A hand release in a valve actuator parts the gear train at this double gear, which turns at 206 rpm on a fixed 3 mm pin and carries at most 24 mNm. Taking the top of its supporting post as zero, a plate lies 12.6 mm up; the gear drives a 48-tooth wheel 19.8 mm away, from 1 to 4 mm high, and is driven by an 18-tooth pinion, also 19.8 mm away, from 7.8 to 10.5 mm. That pinion slides down 4 mm to disengage and is pushed back up by a spring; it carries a wheel 25.7 mm across just below it, from 5.3 to 7.8 mm. The meshing teeth are module 0.6, pinions shifted +0.3 and wheels -0.3; the gearbox is greased, at 0 to 50 °C, and 50,000 gears are needed each year.

The sliding pinion must leave this gear fully and find its way back. The wheel therefore sits high, from 8.4 to 10.9 mm. It shares 2.1 mm of width with the raised pinion and stands 1.9 mm clear of the lowered one. The lower ends of its teeth are pointed, so the returning pinion slides in instead of landing on flat ends.

The spacings give 48 teeth on the wheel and 18 on the pinion. The pinion's teeth carry 24 mNm / 5.4 mm = 4.4 N, or about 4.4 / (3 × 0.6 × 0.4) = 6 MPa on the 3 mm wide mating wheel. Acetal takes that easily, and moulding gives both sets of teeth and the points in one shot.

The pinion runs up to the wheel and passes the sliding gear's own wheel with 0.8 mm to spare. The bore fits the pin over 7.5 mm in the middle, with 0.15 mm of play, and widens toward both ends. End play under the plate is 0.4 mm.

The part in build123d (millimetres):

```python
"""Fast gear."""

from math import acos, cos, degrees, pi, radians, tan
from build123d import *

PLATE_Z = 106.1
PIN_D = 3
HIGH_REST = 93.5
HUB_D, GEAR_PLAY, GEAR_LAND, LAND_START = 6, 0.15, 7.5, 2
FAST_WHEEL = (8.4, 10.9)
SHIFT, BACKLASH = 0.3, 0.18  # in modules
MESHES = [(0.8, 14, 54, 127), (0.6, 15, 40, 55), (0.6, 18, 45, 57), (0.6, 18, 48, 58), (0.6, 18, 48, 84), (0.5, 14, 50, 170)]
CUT = Mode.SUBTRACT


def outline(corners):
    with BuildSketch() as sketch:
        Polygon(*[c[:2] for c in corners], align=None)
        for x, y, *r in corners:
            if any(r):
                fillet(sketch.vertices().sort_by_distance((x, y, 0))[0], r[0])
    return sketch.face()


def pad(corners, start, end, draft=0, mode=Mode.ADD, plane=Plane.XY):
    """An outline extruded from start to end along the plane's normal; it narrows by the draft on its way."""
    way = plane.z_dir * (end - start)
    solid = Solid.extrude(plane.offset(start) * outline(corners), way)
    if draft:
        sides = [f for f in solid.faces() if abs(f.normal_at().dot(plane.z_dir)) < 0.5]
        solid = solid.draft(sides, Plane(plane.offset(start).origin, z_dir=way), draft)
    add(solid, mode=mode)


def turned(profile, places=((0, 0),), mode=Mode.ADD):
    """A profile of (diameter, z), revolved about an upright axis at each place."""
    corners = [(0, profile[0][1]), *[(d / 2, *rest) for d, *rest in profile], (0, profile[-1][1])]
    solid = Solid.revolve(Plane.XZ * outline(corners), 360, Axis.Z)
    with Locations(*places):
        add(solid, mode=mode)


def boss(d, start, end, places=((0, 0),), draft=0, mode=Mode.ADD):
    turned([(d, start), (d - 2 * abs(end - start) * tan(radians(draft)), end)], places, mode)


def hole(d, start, end, places=((0, 0),), draft=0):
    boss(d, start, end, places, draft, CUT)


def teeth(module, count, shift, phase, z0, z1, pointed):
    """Spur teeth of 20 degrees; one points along phase. Each flank is an arc through three points of the involute"""
    pitch, pressure = module * count / 2, radians(20)
    base, root, tip = pitch * cos(pressure), pitch + module * (shift - 1.3), pitch + module * (shift + 1)
    foot = max(base, root + 0.2 * module)

    def point(radius, tooth, side, flare=0):
        roll = acos(min(base / radius, 1))
        half = (pi / 2 + 2 * shift * tan(pressure) - BACKLASH / 2) / count + tan(pressure) - pressure - tan(roll) + roll
        return Vector(radius, 0, z0).rotate(Axis.Z, phase + 360 * tooth / count + side * degrees(half + flare / radius))

    edges = []
    for k in range(count):
        for side in (-1, 1):
            edges.append(Edge.make_line(point(root, k, side, 0.1 * module), point(foot, k, side)))
            edges.append(Edge.make_three_point_arc(*[point(r, k, side) for r in (foot, (foot + tip) / 2, tip)]))
        edges.append(Edge.make_line(point(tip, k, -1), point(tip, k, 1)))
        edges.append(Edge.make_line(point(root, k, 1, 0.1 * module), point(root, k + 1, -1, 0.1 * module)))
    extrude(Face(Wire(edges)), z1 - z0, dir=(0, 0, 1))
    if pointed:  # at the upper (1) or lower (-1) end, so that they slide into mesh
        end = z1 if pointed > 0 else z0
        with BuildPart(mode=CUT), PolarLocations(0, count, phase):
            for side in (-1, 1):
                bevel = [(-0.1 * side, end + 0.15 * pointed), (0.75 * side, end - 0.7 * pointed), (0.75 * side, end + 0.15 * pointed)]
                pad(bevel[::side * pointed], root + 0.1, tip + 0.1, plane=Plane.YZ)


def wheel(mesh, z0, z1, pointed=0):
    module, _, count, bearing = mesh
    teeth(module, count, -SHIFT, bearing, z0, z1, pointed)


def pinion(mesh, z0, z1, pointed=0, wheel_turn=0):
    module, count, wheel_count, bearing = mesh
    teeth(module, count, SHIFT, bearing + 180 + (180 - wheel_turn * wheel_count) / count, z0, z1, pointed)


GEAR_TOP = PLATE_Z - 0.4


def bearing_bore(pin_d, start, length):
    """A straight land from start, relieved and drafted toward both ends."""
    d, end = pin_d + GEAR_PLAY, min(start + GEAR_LAND, length)
    hole(d, start, end)
    for z0, z1 in ((start, 0), (end, length)):
        if z0 != z1:
            turned([(d + 0.3, z0), (d + 0.6, z1)], mode=CUT)


stage = 3
pinion_span = (1, FAST_WHEEL[0])
wheel_span = (*FAST_WHEEL, -1)
length = GEAR_TOP - HIGH_REST
land = LAND_START
pin_d = PIN_D

with BuildPart() as part:
    pinion(MESHES[stage], *pinion_span)
    wheel(MESHES[stage + 1], *wheel_span)
    boss(HUB_D, length, wheel_span[1], draft=-0.7)
    boss(HUB_D, 0, 2, draft=-2)
    bearing_bore(pin_d, land, length)

result = part.part
```
